- The hand crank's shaft in a dividing head; it turns the spindle's wheel at 40 : 1 and must hold it still when the crank is released.
- Distances run from the wheel's middle towards the crank.
- Wheel: 40 teeth, module 1.5, right-hand, 45 mm from this shaft's axis.
- Hub: 18 mm bore from 22 to 106.5 mm. Its inner face takes outward thrust.
- Plug: a flat face 24 mm beyond the middle takes inward thrust. End play 0.04 mm.
- Crank: 8 mm thick, from 108 to 116 mm, with a slot 12 mm wide. A 2 mm washer and an M10 nut, 8.4 mm high, clamp it.
- Room: shaft and hub go in together through a 42 mm bore, whose centre is 4 mm off the shaft's.
- Load: 40 Nm on the wheel, or 40 / 0.03 = 1.33 kN along the shaft. Oiled each shift.
- The shop can't grind gear teeth.
- 600 a year.

To hold the spindle, the worm must lock itself. A single start of module 1.5 on a 30 mm pitch diameter has a lead angle of atan(1.5/30) = 2.9°, too shallow for the wheel to drive it.

Worm and shaft are one piece of 42CrMo4, turned and nitrided, so the thread needs no grinding afterwards. Only the journal is ground. The worm is 33 mm across; set 4 mm off centre, it still passes the 42 mm bore.

The shaft beside the worm is thinner than the thread's 26.25 mm root, so the tool can run out. A 25 mm collar bears on the hub at 1,330 / 236 = 5.6 MPa. The 17.96 mm journal carries the overhung worm. At the hub's mouth the teeth's thrust and their 485 N of side force bend it to about (1,330 × 15 + 485 × 22) / 569 = 54 MPa.

Two flats, 11.96 mm apart, drive the crank. They end 1.5 mm short of its outer face, so the nut clamps the crank and not the shaft.

The model, in build123d:

```python
"""Worm shaft."""

from math import pi, radians, tan
from build123d import *

WIDTH = 114
SIDE = WIDTH / 2
WORM_M = 1.5
WORM_PD = 30
WORM_L = 30
WORM_ROOT_W = 1
LEAD = pi * WORM_M
WORM_OD, WORM_ROOT = WORM_PD + 2 * WORM_M, WORM_PD - 2.5 * WORM_M
SHAFT_D = 18
FLATS_FIT = 11.96
SHAFT_END = 127
END_PLAY = 0.04
HUB_IN = 22
PLUG_L = 33
PLATE_Y = 89
PLATE_T = 6
SECTOR_Y = PLATE_Y + PLATE_T
LOWER_T = 4
UPPER_T = 2
CLIP_Y = SECTOR_Y + LOWER_T + UPPER_T
CRANK_Y = CLIP_Y + 7
CRANK_T = 8
CRANK_ANGLE = -72
FLATS_END = CRANK_Y + CRANK_T - 1.5
WORM_PHASE = LEAD * (90 + CRANK_ANGLE) / 360
STANDING = (Align.CENTER, Align.CENTER, Align.MIN)


def turned(*corners, mode=Mode.ADD):
    """Revolves a half section about z. A corner is (diameter, z), or (diameter, z, chamfer)."""
    with BuildSketch(Plane.XZ) as section:
        Polygon(*[(d / 2, z) for d, z, *_ in corners], align=None)
        for d, z, size in (corner for corner in corners if len(corner) == 3):
            chamfer(section.vertices().sort_by_distance((d / 2, z))[0], size)
    return revolve(section.sketch, Axis.Z, mode=mode)


def worm_blank():
    end, collar = PLUG_L - SIDE + END_PLAY / 2, HUB_IN - END_PLAY / 2
    half, journal = WORM_L / 2, SHAFT_D - 0.04
    with BuildPart() as blank:
        turned((0, end), (16, end, 1), (16, -half), (WORM_OD, -half, 3.4), (WORM_OD, half), (25, half),
               (25, collar), (journal, collar), (journal, FLATS_END, 0.5), (10, FLATS_END),
               (10, SHAFT_END, 1), (0, SHAFT_END))
    return blank.part


with BuildPart() as worm:
    add(worm_blank())
    root, top = WORM_ROOT / 2, WORM_OD / 2 + 0.2
    wide = WORM_ROOT_W / 2 + (top - root) * tan(radians(20))
    with BuildSketch(Plane.XZ, mode=Mode.PRIVATE) as groove:
        Polygon((root, -WORM_ROOT_W / 2), (top, -wide), (top, wide), (root, WORM_ROOT_W / 2), align=None)
    with BuildLine(mode=Mode.PRIVATE) as path:
        Helix(LEAD, LEAD, WORM_PD / 2)
    turn = sweep(groove.sketch, path.line, is_frenet=True, mode=Mode.PRIVATE)
    for k in range(-4, 4):
        add(Pos(0, 0, WORM_PHASE + k * LEAD) * turn, mode=Mode.SUBTRACT)
    with Locations((0, 0, CRANK_Y)), PolarLocations(FLATS_FIT / 2 + 2, 2, 90):
        Box(4, SHAFT_D, CRANK_T, align=STANDING, mode=Mode.SUBTRACT)

result = worm.part
```
